The furnace's domed cover needs a neck that carries the isolation valve. Ingots of 300 mm pass through it, so keep a clear bore of 400 mm.

Heights count from the valve's flat underside, z 0; angles are about the furnace axis.

- Valve: twelve M12 threads on a 505 mm circle, the first at 15°. Its sealing face ends at radius 222. The O-ring is 417 × 7, FKM.
- Cover: two domes with 470 mm openings are welded on. The outer wall meets the neck at z −200 to −206, the inner at −238 to −250. Between them is water at up to 5 bar.
- Three 28 mm tubes, for gauge, relief valve and argon, enter at z −120, at 30°, 90° and 120°.
- A drain pipe limits the radius under the valve to 295.

Inside there is vacuum, or argon with silicon monoxide. For cleaning, the cover hangs from the valve by this neck. We build 300 a year.

The neck has to join two domes, three tubes and a sealed bolted joint round a 400 mm bore. I turn it in one piece from a forged ring of 304L, which welds to the domes and leaves no seam near the seal.

The bore and the domes' openings give a wall of 35 mm. Pressure does not need it: 0.6 MPa × 235 / 35 = 4 MPa. It does put the O-ring over solid metal. The groove is 5.25 mm deep, which squeezes the 7 mm cord by 25%, and it ends at radius 217.6, inside the valve's sealing face.

The flange is 550 mm across and 40 mm thick. The valve has the threads, so the screws come from below through 13.5 mm holes, and their 18 mm heads clear the wall by 8.5 mm.

The foot ends at z −255. That is 5 mm below the inner dome, which leaves an edge for the weld.

The part in CadQuery (millimetres):

```python
"""Cover neck. Here z 0 is its foot, so the valve's underside is at z 255. NECK_FOOT, NECK_TOP and NECK_STUB_Z are heights above the floor."""

from math import cos, radians, sin
import cadquery as cq


def polar(radius, angle, z=0):
    return cq.Vector(radius * cos(radians(angle)), radius * sin(radians(angle)), z)


CLEAR = {4: 4.5, 5: 5.5, 6: 6.6, 8: 9, 10: 11, 12: 13.5, 16: 17.5, 20: 22, 24: 26}
KF25 = (40, 26.2, 28)
SQUEEZE, GROOVE_WIDTH = 0.25, 1.3  # of every O-ring's cord
THROAT, NECK_D, NECK_FLANGE, NECK_FOOT, NECK_TOP, NECK_FLANGE_T = 400, 470, 550, 4425, 4680, 40
THROAT_SEAL, THROAT_BOLTS = (417, 7), (505, 12, 15)  # bolts: pitch circle, count, start angle
NECK_STUBS, NECK_STUB_Z = (30, 90, 120), 4560  # angles of gauge, relief valve and argon inlet


def groove(seal, face):
    """The groove for an O-ring (bore, cord) in the face whose z axis points outward. The ring lies on its inner wall, as vacuum asks."""
    bore, cord = seal
    return face.circle(bore / 2 + GROOVE_WIDTH * cord).circle(bore / 2).cutBlind(-cord * (1 - SQUEEZE))


high = NECK_TOP - NECK_FOOT
piece = (
    cq.Workplane("XZ")
    .polyline([(THROAT / 2, 0), (NECK_D / 2, 0), (NECK_D / 2, high - NECK_FLANGE_T), (NECK_FLANGE / 2, high - NECK_FLANGE_T),
               (NECK_FLANGE / 2, high), (THROAT / 2, high)])
    .close()
    .revolve(360, (0, 0, 0), (0, 1, 0))
)
piece = groove(THROAT_SEAL, piece.faces(">Z").workplane(origin=(0, 0, high)))

pitch_circle, count, start = THROAT_BOLTS
bolt_holes = (
    cq.Workplane("XY", origin=(0, 0, high))
    .polarArray(pitch_circle / 2, start, 360, count)
    .circle(CLEAR[12] / 2)
    .extrude(-NECK_FLANGE_T)
)
piece = piece.cut(bolt_holes)

for angle in NECK_STUBS:
    across = cq.Plane(origin=(0, 0, NECK_STUB_Z - NECK_FOOT), xDir=(0, 0, 1), normal=polar(1, angle))
    piece = piece.cut(cq.Workplane(across).circle(KF25[2] / 2).extrude(NECK_D))

result = piece
```
